- Backs up one straight run of the toothed rubber belt on a robot's swinging flipper, so that a step's edge can't push the belt in.
- Datum: the flipper's rear pulley axis, x toward the front pulley (336 mm away), y toward the belt. Both pulleys are 137 mm across.
- The tips of the belt's teeth run at y = 63.5. The belt is 25 mm wide.
- Two side plates, 27 mm apart, hold the part and need it to keep them apart. They have holes for M4 at x = 130, 168, 206 and 244, y = 54, and for 2.9 mm tapping screws at (228, 35), (243, 33) and (258, 31).
- Load: 255 N from a step's edge anywhere along the run.
- Mud, grit and water, no grease.
- 120 a year.

A belt slides over this under load, in grit and without grease, so I choose acetal. The profile is the same all the way through, so it is routed from 30 mm plate, faced to 27 mm, and its faces space the side plates.

The sliding face lies at y = 63, 0.5 mm short of the teeth: the belt runs free until something presses it in. The strip is 7 mm thick and runs from x = 100 to 272, well clear of both pulleys. Its free end is the worst place. 255 N at 25 mm from the boss, on a 27 x 7 mm section, gives just under 30 MPa, which acetal stands.

11 mm bosses carry the first three M4 bolts. At the fourth the rail widens into a lug down to the tapping screws, which steadies the plates beside the front pulley. Inside corners are rounded to 7.5 mm for a stout cutter.

The part in CadQuery (millimetres):

```python
"""Flipper rail."""

import math
import cadquery as cq

CLEAR = {2.5: 2.9, 3: 3.4, 4: 4.5, 5: 5.5, 6: 6.6, 8: 9}
TOOTH_R = 4.5
TOOTH_AT = 68
BELT_INSIDE = TOOTH_AT - TOOTH_R
FLIPPER_GAP = 27
FLIPPER_RAIL_X = (130, 168, 206, 244)
FLIPPER_RAIL_Z = 54
FLIPPER_LUG_SCREWS = [(228, 35), (243, 33), (258, 31)]


def polar(r, angle, about=(0, 0)):
    return about[0] + r * math.cos(math.radians(angle)), about[1] + r * math.sin(math.radians(angle))


def wrap(plane, circles):
    """The outline of a band drawn anticlockwise round circles (x, y, r)."""
    normals = [
        math.degrees(math.atan2(b[1] - a[1], b[0] - a[0]) - math.acos((a[2] - b[2]) / math.dist(a[:2], b[:2])))
        for a, b in zip(circles, circles[1:] + circles[:1])
    ]
    band = plane.moveTo(*polar(circles[0][2], normals[-1], circles[0]))
    for i, (c, start, end) in enumerate(zip(circles, normals[-1:] + normals[:-1], normals)):
        if i:
            band = band.lineTo(*polar(c[2], start, c))
        band = band.threePointArc(polar(c[2], start + (end - start) % 360 / 2, c), polar(c[2], end, c))
    return band.close()


def make_flipper_rail():
    top, (first, _, last) = BELT_INSIDE - 0.5, FLIPPER_LUG_SCREWS
    x0, x1, under = FLIPPER_RAIL_X[0] - 30, FLIPPER_RAIL_X[-1] + 28, top - 7
    base = cq.Workplane("XY", origin=(0, 0, -FLIPPER_GAP / 2))

    rail = base.center((x0 + x1) / 2, top - 3.5).rect(x1 - x0, 7).extrude(FLIPPER_GAP).edges("|Z").fillet(3)

    # bosses under the bar
    boss_r = 11 / 2
    half = math.sqrt(boss_r**2 - (under - FLIPPER_RAIL_Z) ** 2)
    for x in FLIPPER_RAIL_X[:-1]:
        rail = rail.union(
            base.moveTo(x - half, under)
            .threePointArc((x, FLIPPER_RAIL_Z - boss_r), (x + half, under))
            .close()
            .extrude(FLIPPER_GAP)
        )

    # steadies the plates beside the front pulley
    lug = wrap(base, [(*first, 4.5), (*last, 4.5), (FLIPPER_RAIL_X[-1], top - 6, 5.5)]).extrude(FLIPPER_GAP)
    rail = rail.union(lug)

    # blend the bosses and the lug into the bar
    corners = cq.selectors.BoxSelector((x0 + 10, under - 0.1, -1), (x1 - 7, under + 0.1, 1))
    rail = rail.edges("|Z").edges(corners).fillet(7.5)

    return (
        rail.copyWorkplane(cq.Workplane("XY", origin=(0, 0, FLIPPER_GAP / 2)))
        .pushPoints([(x, FLIPPER_RAIL_Z) for x in FLIPPER_RAIL_X])
        .hole(CLEAR[4])
        .pushPoints(FLIPPER_LUG_SCREWS)
        .hole(2.3)
    )


result = make_flipper_rail()
```
